This arm holds the front right motor of a folding quadcopter and swings 117° rearward, from stop to stop on the body, about a 5.2 mm upright post; 200,000 are made a year. From the post's axis and the arm's underside, the motor's axis is 76 mm out, with a 12.4 mm base on three M1.6 screws on a 9 mm circle and an 18.3 mm bell that starts 2.9 mm above the base's foot; a separate cover closes the arm from below, brings a 9.8 mm hub 4.2 mm high around the post that a spring must reach from inboard, and hooks into the outer end; two 1.4 × 5 mm thread-forming screws, 8.8 and 62 mm out, hold it and enter the arm 2.4 mm up. Ribs in the body, 9.8 mm up over the ring, keep the arm down; the body's roof is 10.0 mm up over the root, its edge crossing the folded arm slantwise to about 17 mm out on the body side; three 0.7 mm and two 0.6 mm wires run inside, a lamp lens 12.3 × 3.9 mm shows low in the front flank 36.9 mm out, and a landing pushes up with 4.5 N at 80 mm.

The landing bends the root with 4.5 N × 80 mm = 0.36 N·m, and wires have to be laid in. Both suit a deep channel open below: 8.2 mm wide, 11.5 mm high, with 1 mm walls. It is moulded in ABS, with one slide.

The root is an 11 mm ring with a 5.3 mm bore. It drops to 9.7 mm high to pass 0.1 mm under the body's ribs and 0.3 mm under its roof, and the step is slanted like the roof's edge. Under the ring, 4.2 mm is cut away for the cover's hub, which leaves 5.5 mm of ring. That is the thin place, so the root is solid on one side. The wires pass on the other, round a sleeve that keeps them off the post, and out at the back.

The motor sits on a 1.2 mm floor in a 19.4 mm cup. The cup's rim ends 0.3 mm below the turning bell. A small window in the cup's end takes the cover's hook.

The part in CadQuery (millimetres):

```python
"""Front right arm."""

import math
import cadquery as cq

WALL = 1.1
DRAFT = 1.0
RIB_DRAFT = 0.6
SCREW_LENGTH = 5
PILOT_D = 1.1
BOSS_D = 3.2
WELL_DEPTH = 1.3
PILOT_DEPTH = SCREW_LENGTH - WALL + 0.7
FRONT_LENGTH = 76
POST_D = 5.2
HINGE_PLAY = 0.1
ARM_W, ARM_H, ARM_EDGE, ARM_WALL = 8.2, 11.5, 1.3, 1.0
RING_D = 11
SLEEVE_D = 6.9
CUP_D, CUP_DEPTH, CUP_FLOOR = 19.4, 2.6, 1.2
FRONT_ROOT_H, FRONT_STEP = 9.7, (10.4, 17.4)
DIMPLE_X, DIMPLE_D = 8.8, 2.0
WIRE_EXIT, WIRE_EXIT_W = 150, 3.6
CATCH_W, CATCH_Z = 3.2, (1.7, 3.0)
LAMP_X, LAMP_H = (30.6, 43.2), 4
HUB_D = 9.8
HUB_H = 4.2
MOTOR_PCD = 9
BASE_D = 12.4
COVER_SCREWS = [(DIMPLE_X, 0), (FRONT_LENGTH - 14, 0)]


def polar(r, angle, about=(0, 0)):
    return about[0] + r * math.cos(math.radians(angle)), about[1] + r * math.sin(math.radians(angle))


def lean(height, angle=DRAFT):
    return abs(height) * math.tan(math.radians(angle))


def prism(x0, x1, y0, y1, z0, z1, draft):
    """The rectangle at z0, drawn to z1 and narrowing by the draft on the way."""
    d = 2 * lean(z1 - z0, draft)
    return (
        cq.Workplane("XY", origin=((x0 + x1) / 2, (y0 + y1) / 2, z0))
        .rect(x1 - x0, y1 - y0)
        .workplane(offset=z1 - z0)
        .rect(x1 - x0 - d, y1 - y0 - d)
        .loft(ruled=True)
    )


def pin(d, at, z0, z1, draft=0):
    """A round of diameter d at z0, drawn to z1 and narrowing by the draft on the way."""
    base, way = cq.Vector(at[0], at[1], z0), cq.Vector(0, 0, math.copysign(1, z1 - z0))
    if not draft:
        return cq.Solid.makeCylinder(d / 2, abs(z1 - z0), base, way)
    return cq.Solid.makeCone(d / 2, d / 2 - lean(z1 - z0, draft), abs(z1 - z0), base, way)


def arm_plan(length, z, beam=0, cup=None, ring=None):
    """Ring, beam and motor cup in one outline, each set in by so much."""
    cup, ring = beam if cup is None else cup, beam if ring is None else ring
    half, big, small, blend = ARM_W / 2 - beam, CUP_D / 2 - cup, RING_D / 2 - ring, 1.5 + beam
    centre = (length - math.sqrt((big + blend) ** 2 - (half + blend) ** 2), half + blend)
    root, neck = (math.sqrt(small ** 2 - half ** 2), half), (centre[0], half)
    angle = -math.degrees(math.asin((half + blend) / (big + blend)))
    meet, middle = polar(blend, angle, centre), polar(blend, (angle - 90) / 2, centre)

    def flip(p):
        return p[0], -p[1]

    return (
        cq.Workplane("XY", origin=(0, 0, z))
        .moveTo(*flip(root))
        .threePointArc((-small, 0), root)
        .lineTo(*neck)
        .threePointArc(middle, meet)
        .threePointArc((length + big, 0), flip(meet))
        .threePointArc(flip(middle), flip(neck))
        .close()
        .val()
    )


def over_front_root(drop=0):
    """The step that lets a front arm's root pass under the body's roof."""
    (near, far), h = FRONT_STEP, FRONT_ROOT_H - drop
    sections = []
    for y in (-6, 6):
        x = (near + far) / 2 + (far - near) * y / ARM_W + drop / 2
        points = [(-10, y, h), (x, y, h), (x + 2.4, y, h + 3), (-10, y, h + 3)]
        sections.append(cq.Wire.makePolygon([cq.Vector(*p) for p in points], close=True))
    return cq.Solid.makeLoft(sections, True)


def arm_skin(length):
    shoulder = ARM_H - ARM_EDGE
    d = lean(shoulder)
    # the top edge is rounded: fully along the beam, less on the ring and the cup
    rounds = []
    for a in range(0, 91, 30):
        out, up = polar(1, a)
        insets = [d + r * (1 - out) + lean(ARM_EDGE * up) for r in (ARM_EDGE, 0.15, 0.35)]
        rounds.append(arm_plan(length, shoulder + ARM_EDGE * up, *insets))
    return (
        cq.Workplane(obj=cq.Solid.makeLoft([arm_plan(length, 0), rounds[0]], True))
        .union(cq.Workplane(obj=cq.Solid.makeLoft(rounds)))
        .cut(over_front_root())
    )


def arm_channel(length):
    floor, roof, d = ARM_H - CUP_DEPTH, ARM_H - WALL, lean(ARM_H - 2)
    seat = WELL_DEPTH + WALL
    sections = [
        arm_plan(length, -1, ARM_WALL - lean(1)),
        arm_plan(length, roof - 0.5, ARM_WALL + d),
        arm_plan(length, roof, ARM_WALL + d + 0.45),
    ]
    channel = (
        cq.Workplane(obj=cq.Solid.makeLoft(sections, True))
        .cut(pin(CUP_D + 0.6, (length, 0), floor - CUP_FLOOR, ARM_H))
        .cut(over_front_root(WALL))
    )
    for at in COVER_SCREWS:
        channel = channel.cut(pin(BOSS_D, at, seat, ARM_H, -RIB_DRAFT))
    # a sleeve keeps the wires off the post; the root is solid on the side that meets the open stop, and the wires pass on the other
    solid = prism(-7, DIMPLE_X + 1, -7, -0.9, 0, ARM_H, -RIB_DRAFT).cut(prism(3.9, 20, -9, 9, -1, seat, RIB_DRAFT))
    return channel.cut(pin(SLEEVE_D, (0, 0), HUB_H, ARM_H, -RIB_DRAFT)).cut(solid)


def left_arm():
    length, floor = FRONT_LENGTH, ARM_H - CUP_DEPTH
    motor, top, bore = (length, 0), FRONT_ROOT_H, POST_D + HINGE_PLAY
    arm = arm_skin(length).cut(arm_channel(length))

    # what is cut from under the arm's ring for the hub of its cover
    neck = math.sqrt(RING_D ** 2 - ARM_W ** 2) / 2
    arm = arm.cut(pin(HUB_D + 0.3, (0, 0), HUB_H, -1, -DRAFT)).cut(prism(-9, neck + 0.2, -9, 9, HUB_H, -1, -DRAFT))

    wire_exit = prism(
        SLEEVE_D / 2 + 0.2, 8, -WIRE_EXIT_W / 2, WIRE_EXIT_W / 2, -1, top - WALL - 0.1, DRAFT
    ).rotate((0, 0, 0), (0, 0, 1), WIRE_EXIT)
    arm = (
        arm.cut(pin(bore, (0, 0), 0, top - WALL, RIB_DRAFT))
        .cut(pin(bore - 2 * lean(top - WALL, RIB_DRAFT), (0, 0), top - WALL, ARM_H + 1))
        .cut(wire_exit)
    )

    # the cored holes that the screws form their thread in, with a lead-in
    mouth = WELL_DEPTH + WALL
    for at in COVER_SCREWS:
        arm = arm.cut(pin(PILOT_D + 0.05, at, mouth, mouth + PILOT_DEPTH, RIB_DRAFT))
        arm = arm.cut(pin(PILOT_D + 0.5, at, mouth, mouth + 0.3, 45))
    arm = arm.cut(pin(DIMPLE_D, (DIMPLE_X, 0), top, top - 0.5, 35))

    # the motor's seat, its screw holes, the relief for its shaft and the way for its leads
    below = cq.Workplane("XY", origin=(length, 0, floor - 2))
    arm = (
        arm.cut(pin(CUP_D - 2 * ARM_WALL - 0.6, motor, ARM_H, floor + 0.5, DRAFT))
        .cut(pin(BASE_D + 0.5, motor, floor + 0.5, floor, 15))
        .cut(below.circle(2).extrude(3))
        .cut(below.polarArray(MOTOR_PCD / 2, 0, 360, 3).circle(0.9).extrude(3))
        .cut(
            cq.Workplane("XY", origin=(length - 6.3, 0, floor - 2))
            .box(3, 5.2, 3, centered=(True, True, False))
            .edges("|Z")
            .fillet(0.6)
        )
    )

    catch_window = cq.Workplane(
        "XY", origin=(length + CUP_D / 2 - ARM_WALL - 0.6, 0, CATCH_Z[0])
    ).box(CUP_D / 2 + ARM_WALL + 0.6, CATCH_W, CATCH_Z[1] - CATCH_Z[0], centered=(False, True, False))
    lamp_window = prism(*LAMP_X, -7, -2, -1, LAMP_H, DRAFT)
    return arm.cut(catch_window).cut(lamp_window)


result = left_arm().mirror("XZ")
```
